- Takes helium from a valve manifold to the coupling of a carbon adsorber.
- Datum: the floor of the manifold's socket, which opens upward; x to the right, y rearward, z up.
- The coupling's socket opens forward, with its floor at x 91, y 175, z 3. Both sockets are 10 mm deep, take 12.7 mm tube and are brazed.
- A pressure switch, 28 mm across, lies along y from 14 to 67, at x 19 and z -10. Its wires leave at the rear.
- Another pipe crosses above, at about z = 228.
- The coupling stays put while the adsorber is drawn off rearward.
- 0.41 L/s of helium at up to 24 bar and 45 °C.
- Yearly number: 300.

The two sockets are almost level but face up and forward, and a switch lies between them. The line therefore climbs 113 mm, crosses above the switch, comes down and enters the coupling from the front. That takes three right-angle bends, all at 26 mm radius, and about 405 mm of tube. The crossing stays well below the pipe overhead.

Half-inch copper with a 0.9 mm wall suits the brazed sockets. At 24 bar it carries 2.4 × 5.9/0.9 = 16 MPa, and gas moves through the 10.9 mm bore at 4.4 m/s.

Long straights remain at both ends, 87 and 67 mm, so the tube enters each socket squarely. It is bent from annealed, degreased tube.

The model, in CadQuery:

```python
"""Adsorber line."""

import math
import cadquery as cq

SKIN_Z = 100  # lower edge of cover and panels
SHEET = 1.5
BASE_T = 2.5
BASE_Z = SKIN_Z + SHEET
DECK = BASE_Z + BASE_T
RETURN_X = 143
SUPPLY_X = 215
HALF_INCH = (12.7, 0.9, 26)
SOCKET = 10
FEED_Z = 300
FEED_Y = 500
FOOT_H = 30
FOOT_HOLE = 70
ADSORBER = (SUPPLY_X, 740)
VESSEL_R = 57.15
CROWN_R = 100
HEAD_H = 40
HEAD_SEAT = HEAD_H - CROWN_R + math.sqrt(CROWN_R**2 - (FOOT_HOLE / 2) ** 2)
FOOT_TOP = DECK + FOOT_H
VESSEL_Z = FOOT_TOP + HEAD_SEAT  # lower girth seam
ADSORBER_PORT = 22
MANIFOLD_Y = 366
MANIFOLD_H = 38
STAND_H = 55
MANIFOLD_Z = DECK + STAND_H
HIGH_X = -19
PORTS = {"adsorber": (HIGH_X, 52, HALF_INCH)}
ADAPTER_SHOULDER = 25
ADAPTER_END = 37
COUPLED = 38  # from a male half's shoulder to its female half's


def over(start, z, end):
    """Up from the start, across at height z, and down to the end."""
    return [start, (*start[:2], z), (*end[:2], z), end]


def port(name):
    x, y, _ = PORTS[name]
    return (RETURN_X + x, MANIFOLD_Y + y, MANIFOLD_Z + MANIFOLD_H - SOCKET)


FEED_END = (
    ADSORBER[0],
    ADSORBER[1] - VESSEL_R - ADAPTER_SHOULDER - COUPLED + SOCKET - ADAPTER_END,
    VESSEL_Z + ADSORBER_PORT,
)
FEED_ROUTE = over(port("adsorber"), FEED_Z, (SUPPLY_X, FEED_Y, FEED_END[2])) + [FEED_END]

route = FEED_ROUTE
size = HALF_INCH

d, wall, radius = size
corners = [cq.Vector(*p) - cq.Vector(*route[0]) for p in route]
path = cq.Wire.makePolygon(corners).fillet(radius)

tube = cq.Workplane("XY").circle(d / 2).circle(d / 2 - wall).sweep(cq.Workplane(obj=path))

result = tube
```
